This piece joins the back of a soft vest to the side buckle that closes it round the ribs, on the wearer's right.

At the rear it's sewn to the tip of a cloth gusset, 42 mm wide. From that tip it heads forward, rising 24°, and the body under it turns 40° about a vertical axis on a radius of about 50 mm. The bar of the buckle's socket lies 129 mm from the tip along that way. The bar is 4 mm thick, stands 5.3 mm above the strap's line, and has a slot 39 mm wide. All size adjustment is done on the buckle's other half. The closure is drawn to 70 N and stays so for a shift, over damp work clothes.

With the adjustment elsewhere, this can be a fixed length with no tail to flap about under the arm. Polyester webbing 38 mm wide fits the 39 mm slot. At 1.5 mm thick it sees only 70 / 57 = 1.2 MPa, so width against the body decides here, not strength.

At the rear it overlaps the gusset by 30 mm, room for bar tacks that spread the pull into thin cloth. At the front it turns round the bar on a 5.3 mm radius, slopes back at 30° and lies on itself for a 15 mm tacked lap. That eye leaves the buckle free to tilt on its bar.

The whole piece is a straight rectangle, about 209 mm long. Webbing lies round the flank without shaping, since the turn is a plain roll. The laser cuts the length and seals both ends.

The model, in build123d:

```python
"""Side strap right. The origin is the middle of its rear end, 30 mm behind the gusset's tip; there +y runs forward along the strap and +z points away from the body."""

import copy
import math
from typing import NamedTuple
from build123d import *

WIDE = 38
WEB = 1.5
CLOTH = 1
EVA = 4
FOLD = 2.25  # tightest fold of webbing, at its middle
PLY = WEB + 0.02  # from one layer of webbing to the next
VEST_AT = (0, -158, 1068)
BACK = (80, (16, 150), 45, (-22, 330), 38, (-38, 90))
WING_ROOT, WING_SPLAY = (102, 471), 18  # in the vest's flat: where its wing sets out over the shoulder, and the wing's lean outward
SHOULDER_REAR, SHOULDER_TOP, SHOULDER_FRONT = (-50, 60), 58, (-85, 100)
TACK = 30
EYE_SLOPE = 30
RISE = 5.3  # from the middle of a strap up to the middle of its buckle
GUSSET_AT = (75, 64)
GUSSET = (15, (-50, 12), 40)
GUSSET_RISE = 24
FLANK, FLANK_RADIUS, SIDE_BUCKLE_Y = 176, 50, -18


class Bend(NamedTuple):
    """One rolled bend in the flat: a point of the line where it starts, the way across it, angle (+ folds up) and radius."""
    start: Vector
    across: Vector
    angle: float
    radius: float

    @property
    def width(self):
        return math.radians(abs(self.angle)) * self.radius

    def depth(self, point):
        return (Vector(point) - self.start).dot(self.across)

    def line(self, depth):
        return Plane(self.start + self.across * depth, z_dir=self.across)

    def move(self, depth):
        """What the bend does to all that lies so deep into it."""
        axis = Plane(self.start + Vector(0, 0, math.copysign(self.radius, self.angle)), self.across, (0, 0, 1)).location
        return axis * Rot(0, -self.angle * depth / self.width, 0) * Pos(-depth, 0, 0) * axis.inverse()


class Lay:
    """The middle surface of a cut as it is worn: flat runs and rolled bends, drawn by a pen that sets out along +y."""

    def __init__(self, at=Location()):
        self.at, self.steps, self.bends, self.first, self.pen, self.way = at, [], [], 0, Vector(), Vector(0, 1)

    def go(self, *steps):
        """A number runs straight on; (angle, radius) bends; (angle, radius, skew) bends about a slanted line."""
        self.steps = [*self.steps, *steps]
        for step in steps:
            if isinstance(step, tuple):
                skew = step[2] if len(step) > 2 else 0
                self.bends.append(Bend(self.pen, self.way.rotate(Axis.Z, skew), *step[:2]))
                step = self.bends[-1].width / math.cos(math.radians(skew))
            self.pen = self.pen + self.way * step
        return self

    def jump(self, point, heading):
        self.pen, self.way = Vector(point), Vector(0, 1).rotate(Axis.Z, heading)
        return self

    def until(self, point, normal=None, short=0):
        """Straight on, until abreast of the point, or until the plane through it is met."""
        here = Plane(self.frame())
        normal = Vector(normal or here.y_dir)
        return self.go((Vector(point) - here.origin).dot(normal) / here.y_dir.dot(normal) - short)

    def onto(self, frame, radius):
        """Straight on, then one bend that lands on the xy plane of that frame."""
        here, there = Plane(self.frame()), Plane(frame)
        lean = Vector(there.z_dir.dot(here.x_dir), there.z_dir.dot(here.y_dir))
        angle = -math.copysign(here.z_dir.get_angle(there.z_dir), lean.Y)
        skew = math.atan(-lean.X / lean.Y)
        self.until(there.origin, there.z_dir, radius * math.tan(math.radians(abs(angle)) / 2) / math.cos(skew))
        return self.go((angle, radius, math.degrees(skew)))

    def led_by(self, *steps):
        """These steps come before the start, counted outward from it."""
        lead = Lay().go(*steps[::-1])
        bends = [b._replace(start=b.start - lead.pen) for b in lead.bends]
        for bend in bends[::-1]:
            self.at = self.at * bend.move(bend.width).inverse()
        self.bends, self.first = bends + self.bends, -lead.pen.Y
        return self

    def fold(self, point):
        """Where the bends take a point of the flat, in the piece's own coordinates."""
        moved = Location()
        for bend in self.bends:
            if (depth := bend.depth(point)) <= 0:
                break
            moved = moved * bend.move(min(depth, bend.width))
        return moved * Pos(Vector(point))

    def frame(self, point=None, way=None):
        """On the wearer, at the pen or at a point of the flat: y along the way, z out of the cloth."""
        way = way or self.way
        return self.at * self.fold(self.pen if point is None else point) * Rot(0, 0, math.degrees(math.atan2(-way.X, way.Y)))

    def carry(self, point, height):
        """The same spot in the flat of a layer that lies so much further out."""
        return sum((b.across * (-math.radians(b.angle) * height * min(max(b.depth(point) / b.width, 0), 1)) for b in self.bends), Vector(point))

    def layer(self, height):
        other = copy.copy(self)
        other.at, other.pen = self.at * Pos(0, 0, height), self.carry(self.pen, height)
        other.bends = [b._replace(start=self.carry(b.start, height), radius=b.radius - math.copysign(1, b.angle) * height) for b in self.bends]
        return other

    def mirrored(self):
        other = copy.copy(self)
        flip = lambda v: Vector(-v.X, v.Y)
        other.at, other.bends = left(self.at), [b._replace(start=flip(b.start), across=flip(b.across)) for b in self.bends]
        return other


def left(place):
    """The same place on the wearer's left, for a piece that is mirrored or is symmetric about its own yz plane."""
    p = Plane(place)
    return Plane((-p.origin.X, p.origin.Y, p.origin.Z), (p.x_dir.X, -p.x_dir.Y, -p.x_dir.Z), (-p.z_dir.X, p.z_dir.Y, p.z_dir.Z)).location


def divide(faces, plane):
    """The faces behind a line of the flat, and those beyond it."""
    parts = [[], []]
    for face in faces:
        box = plane.to_local_coords(face).bounding_box()
        if box.max.Z < 1e-4 or box.min.Z > -1e-4:
            parts[box.max.Z >= 1e-4].append(face)
        else:
            for k, keep in enumerate((Keep.BOTTOM, Keep.TOP)):
                parts[k] += Compound(cut if isinstance(cut := face.split(plane, keep), list) else [cut]).faces()
    return parts


def rolled(face, bend, middle, height):
    """A face of the flat, wrapped round the axis of its bend, at that height over the middle surface."""
    flat = Plane(bend.start + bend.across * middle, bend.across, (0, 0, 1))
    up = math.copysign(1, bend.angle)
    local, r = flat.to_local_coords(face), bend.radius - up * height

    def shadow(edge):
        span = edge @ 1 - edge @ 0
        count = 1 if edge.geom_type == GeomType.LINE and min(abs(span.X), abs(span.Y)) < 1e-5 else 16
        points = [(r * math.sin(p.X / bend.radius), p.Y, height - up) for p in (edge @ (k / count) for k in range(count + 1))]
        return Edge.make_line(*points) if count == 1 else Edge.make_spline(points)

    seen = Face(Wire([shadow(e) for e in local.outer_wire().edges()]), [Wire([shadow(e) for e in w.edges()]) for w in local.inner_wires()])
    box = local.bounding_box()
    arc = Edge.make_three_point_arc((-r, box.min.Y - 1, height + up * r), (0, box.min.Y - 1, height), (r, box.min.Y - 1, height + up * r))
    drum = Face.extrude(arc, (0, box.size.Y + 2, 0))
    return bend.move(middle) * flat.location * (drum & Solid.extrude(seen, (0, 0, up * r))).face()


def draped(pattern, lay, thickness):
    """The solid of a flat pattern, rolled over the bends of its lay."""
    rest, moved, faces, under = list(pattern.faces()), Location(), [], -thickness / 2
    for bend in lay.bends:
        flat, rest = divide(rest, bend.line(0))
        faces += [moved * Pos(0, 0, under) * f for f in flat]
        parts = math.ceil(abs(bend.angle) / 100)
        for k in range(parts):
            zone, rest = divide(rest, bend.line(bend.width * (k + 1) / parts))
            faces += [moved * rolled(f, bend, bend.width * (k + 0.5) / parts, under) for f in zone]
        moved = moved * bend.move(bend.width)
    skin = Shell(faces + [moved * Pos(0, 0, under) * f for f in rest])
    corner = Plane(lay.fold(pattern.vertices()[0].center()))
    point = corner.origin + corner.z_dir * under
    facing = skin.faces().sort_by(lambda f: f.distance_to(point))[0].normal_at(point).dot(corner.z_dir)
    return Solid.thicken(skin, math.copysign(thickness, facing))


def cut_from(part, pattern, lay, thickness, twin=False):
    """The piece keeps its flat pattern and its bends for the cutting room, and its place on the wearer."""
    part.pattern, part.lay, part.thickness, part.twin, part.at = pattern, lay, thickness, twin, lay.at
    return part


def panel(pattern, lay, thickness, twin=False):
    """A piece of any outline. twin: the pattern is the right half of a symmetric piece."""
    with BuildPart() as piece:
        add(draped(pattern, lay, thickness))
        if twin:
            mirror(about=Plane.YZ)
    return cut_from(piece.part, pattern, lay, thickness, twin)


def strap(lay, width, thickness=WEB):
    """A straight length of webbing, tape or foam, as long as its lay."""
    with BuildSketch() as pattern:
        with Locations((0, (lay.first + lay.pen.Y) / 2)):
            Rectangle(width, lay.pen.Y - lay.first)
    if any(abs(b.across.X) > 1e-6 for b in lay.bends):
        return panel(pattern.sketch, lay, thickness)
    stations = [lay.first, *(b.start.Y + b.width * k / 2 for b in lay.bends for k in range(3)), lay.pen.Y]
    faces = [[Plane.YZ.to_local_coords((lay.fold((0, s)) * Pos(0, 0, side * thickness / 2)).position) for s in stations] for side in (-1, 1)]
    with BuildPart() as piece:
        with BuildSketch(Plane.YZ):
            with BuildLine():
                for points in faces:
                    for k in range(0, len(points), 3):
                        Line(points[k:k + 2])
                    for k in range(1, len(points) - 1, 3):
                        ThreePointArc(points[k:k + 3])
                for end in (0, -1):
                    Line(faces[0][end], faces[1][end])
            make_face()
        extrude(amount=width / 2, both=True)
    return cut_from(piece.part, pattern.sketch, lay, thickness)


def eye(radius=RISE, plies=1):
    """A sewn eye: round the bar and back down onto so many plies. The lap follows."""
    slope = math.radians(EYE_SLOPE)
    return (180 + EYE_SLOPE, radius), (2 * radius - plies * PLY - (radius + FOLD) * (1 - math.cos(slope))) / math.sin(slope), (-EYE_SLOPE, FOLD)


ACROSS = Rot(0, 0, -90)
VEST = Lay(Plane(VEST_AT, (1, 0, 0), (0, -1, 0)).location).go(*BACK).jump(WING_ROOT, -WING_SPLAY).go(SHOULDER_REAR, SHOULDER_TOP, SHOULDER_FRONT)
INNER = -CLOTH - EVA - CLOTH / 2
INSIDE = INNER - CLOTH / 2


def on_back(point, height=0):
    return VEST.frame(point, Vector(0, 1)) * Pos(0, 0, height)


GUSSET_LAY = Lay(on_back(GUSSET_AT, INSIDE - CLOTH / 2) * ACROSS).go(*GUSSET)
GUSSET_TIP = Vector(-GUSSET_LAY.pen.Y * math.tan(math.radians(GUSSET_RISE)), GUSSET_LAY.pen.Y)
SIDE_LAY = Lay(GUSSET_LAY.frame(GUSSET_TIP) * Rot(0, 0, GUSSET_RISE) * Pos(0, -TACK, (CLOTH + WEB) / 2))
SIDE_LAY.onto(Plane.YZ.offset(FLANK).location, FLANK_RADIUS).until((0, SIDE_BUCKLE_Y, 0), (0, 1, 0))

result = strap(copy.deepcopy(SIDE_LAY).go(*eye(), TACK / 2), WIDE)
```
